This hollow stem joins a lamp's head to its last joint. The shade turns on it, while the bulb's holder stays fixed to it. Datum: the face that the shade's bearing rests on, with plus toward the bulb.

- Behind it, the joint's neck has an M13 x 1 hole 8.5 mm deep and an end face 16 mm across. The stem reaches 7 mm in.
- The bearing bush has a 12 mm bore and is 6 mm high. A wave washer, 12.5 x 20 mm, sits on it and must work at a height of exactly 1.0 mm.
- Next come a plain washer, 10.5 mm bore and 2 mm thick, and a bracket with a 5 mm long M10 x 1 thread, tightened to 6 N m.
- Two 2.4 mm leads run through. At the bulb's end a bought grip fits a 7 mm bore.
- Keep the stem short of +20 mm, as the bulb's holder starts at +23 mm and the wires turn below it.

A hand on the shade can bend it with 5 N m. 1,500 a year, dry room.

The wave washer sets how stiffly the shade turns, so its height shouldn't depend on how hard someone tightens. I put a shoulder on the stem at +7 mm. The plain washer clamps against it and leaves 1.0 mm above the 6 mm bush.

The stem is turned from free-cutting steel 11SMnPb30 and nickel plated. A collar 14 mm across and 2.5 mm long seats on the neck and carries the bush on its other side. Of the 7 mm inside the neck, 1.5 mm is thread relief and 5.5 mm is thread. The journal is 11.9 mm, for 0.1 mm of play. The M10 x 1 end runs to +15 mm, 1 mm past the bracket's thread.

The 7 mm bore takes leads and grip, and opens to 10.4 mm at the joint's end so that no edge rubs them. It leaves only about 0.9 mm under the M10 thread, but the shade's bending goes into the journal instead. At the thread relief, 11.6 mm across, 5 N m gives 5,000 / 133 = 38 MPa.

CAD program (OpenSCAD, mm):

```openscad
// Stem. Its collar seats on the neck and bears the shade's bush at z = 0; the plain washer seats on the end of its journal.

$fn = 96;

neck_thread = 13;
engaged = 7;
thread_lead = 0.6;
lead_bore = 7;
funnel_d = 10.4;
stem_d = 14;  // a collar a little wider than its thread
stem_shown = 2.5;
relief_d = 11.6;
relief_w = 1.5;
journal_play = 0.1;
holder_thread = 10;  // M10 x 1 for the lampholder's bracket
stem_length = 15;
bearing_d = 12;
cup_boss = 6;
spring_gap = 1;
shoulder_at = cup_boss + spring_gap;

// A round piece from the corners of its half section, as radius and height.
module turned(points) {
    rotate_extrude() polygon(points);
}

// the section of a chamfered end, from its bore outward
function threaded_end(d, bore) =
    [[bore / 2, 0], [d / 2 - thread_lead, 0], [d / 2, thread_lead]];

// the same, with the leads' bore countersunk
function sunk_end(d, mouth) =
    concat([[lead_bore / 2, (mouth - lead_bore) / 2]], threaded_end(d, mouth));

r = holder_thread / 2;
journal = (bearing_d - journal_play) / 2;
seat = -stem_shown;

turned(concat(
    [for (p = sunk_end(neck_thread, funnel_d)) p + [0, seat - engaged]],
    [
        [neck_thread / 2, seat - relief_w],
        [relief_d / 2, seat - relief_w],
        [relief_d / 2, seat],
        [stem_d / 2, seat],
        [stem_d / 2, 0],
        [journal, 0],
        [journal, shoulder_at],
        [r, shoulder_at],
        [r, stem_length - thread_lead],
        [r - thread_lead, stem_length],
        [lead_bore / 2, stem_length],
    ]
));
```
